- Carries the pivot of one sprung drive-wheel arm on a steel robot chassis.
- Datum: x along the robot from its middle, z from the ground. The lug stands on the floor plate's top at z 51.9 and against a cross rib's face at x -169.6, both steel.
- A 19.96 mm pivot pin passes through it along y, at x -120, z 80. The pin's 24 mm head stays on the inner side.
- The wheel's motor swings nearby: stop before x -45.
- Worst load, with half of a 225 kg robot on one wheel and the arm on its stop: 590 N upward at the pin, and 54 N m that tips the lug sideways, about x.
- Indoors, dry. 80 a year.

The sideways moment decides the thickness, since the lug stands on edge. It is laser-cut from 9.53 mm S235, which welds to floor and rib. Its foot is 89.6 mm long, so the floor weld alone sees 54,000 / (9.53² x 89.6 / 6) = 40 MPa. Plate of 4.76 mm would see 160 MPa there, before any shock.

A second edge, 72 mm high, is welded to the rib and braces the lug against tipping. The free edges slope in toward the pin and leave about 19 mm of metal round its hole.

The hole is reamed to 20 mm after cutting, because a laser's edge is too rough and tapered to hold the pin square. No bends are needed, and the same flat piece serves both sides of the robot.

CAD program (CadQuery, mm):

```python
"""Pivot lug."""

import cadquery as cq

WALL = 4.76
FLOOR_T = 7.94
HEAVY = 9.53
FLOOR_Z = 44
FLOOR_TOP = FLOOR_Z + FLOOR_T
RIB_X = 172
PIVOT_X = -120
PIVOT_Z = 80
PIVOT_D = 20

rib = -RIB_X + WALL / 2
lug = (
    cq.Workplane("XZ")
    .polyline([
        (rib, FLOOR_TOP),
        (PIVOT_X + 40, FLOOR_TOP),
        (PIVOT_X + 22, PIVOT_Z + 24),
        (rib, PIVOT_Z + 44),
    ])
    .close()
    .extrude(HEAVY / 2, both=True)
    .edges(cq.selectors.NearestToPointSelector((PIVOT_X + 22, 0, PIVOT_Z + 24)))
    .fillet(10)
    .faces("<Y")
    .workplane(origin=(PIVOT_X, 0, PIVOT_Z))
    .hole(PIVOT_D)
)

result = lug
```
